- Ends an air lance that shakes tomato flowers with short pulses.
- Screws into the lance's tip: M6 thread 11 deep, with a 5 mm air bore behind it.
- A nylon washer, 6.4 x 12 x 1.6, lies between the nozzle and the tip and makes the seal.
- Supply: 4 bar. The tank is small, so the jet may use at most 120 litres of free air a minute while it blows.
- Growers will take it off to clean it, with an ordinary spanner.
- It moves among soft stems, so no sharp outer corners at the front.
- Warm, humid air, with water spray.
- 50 a year.

The air limit sets the hole. At 4 bar a 1.5 mm bore passes 0.2 × 1.77 mm² × 5 bar absolute = 1.8 l/s, or 106 litres a minute. A 2 mm bore would pass about 190. The fine bore is only 3.2 mm long. Behind it the passage is 2.5 mm, nearly three times the area, so the pressure drops at the tip and a wire clears the hole easily.

I turn it from free-cutting brass, which doesn't rust and drills cleanly at this size.

The stem is 11.2 long. With the washer under the head it enters 9.6 of the 11 mm thread, so it can't bottom before the seal closes. A relief under the head lets the shoulder sit flat. The head is Ø12, like the washer, with two flats 10 apart for a spanner. Its front tapers in two steps to Ø8, so that it slides past stems.

The part in CadQuery (millimetres):

```python
"""Nozzle."""

import cadquery as cq

NOZZLE, NOZZLE_BORE, NOZZLE_STEM = 12.5, 1.5, 11.2

# corners (diameter, z) of the face to revolve
half_section = [
    (2.5, -NOZZLE_STEM), (6 - 2 * 0.6, -NOZZLE_STEM), (6, -NOZZLE_STEM + 0.6), (6, -2), (4.6, -2), (4.6, 0),
    (12, 0), (12, NOZZLE - 3.5), (10.6, NOZZLE - 1), (8, NOZZLE),
    (NOZZLE_BORE, NOZZLE), (NOZZLE_BORE, 9.3), (2.5, 9),
]

nozzle = (
    cq.Workplane("XZ")
    .polyline([(d / 2, z) for d, z in half_section])
    .close()
    .revolve(360, (0, 0, 0), (0, 1, 0))
)

flats = cq.Workplane("XY").pushPoints([(0, 7), (0, -7)]).rect(12, 4).extrude(NOZZLE)

result = nozzle.cut(flats)
```
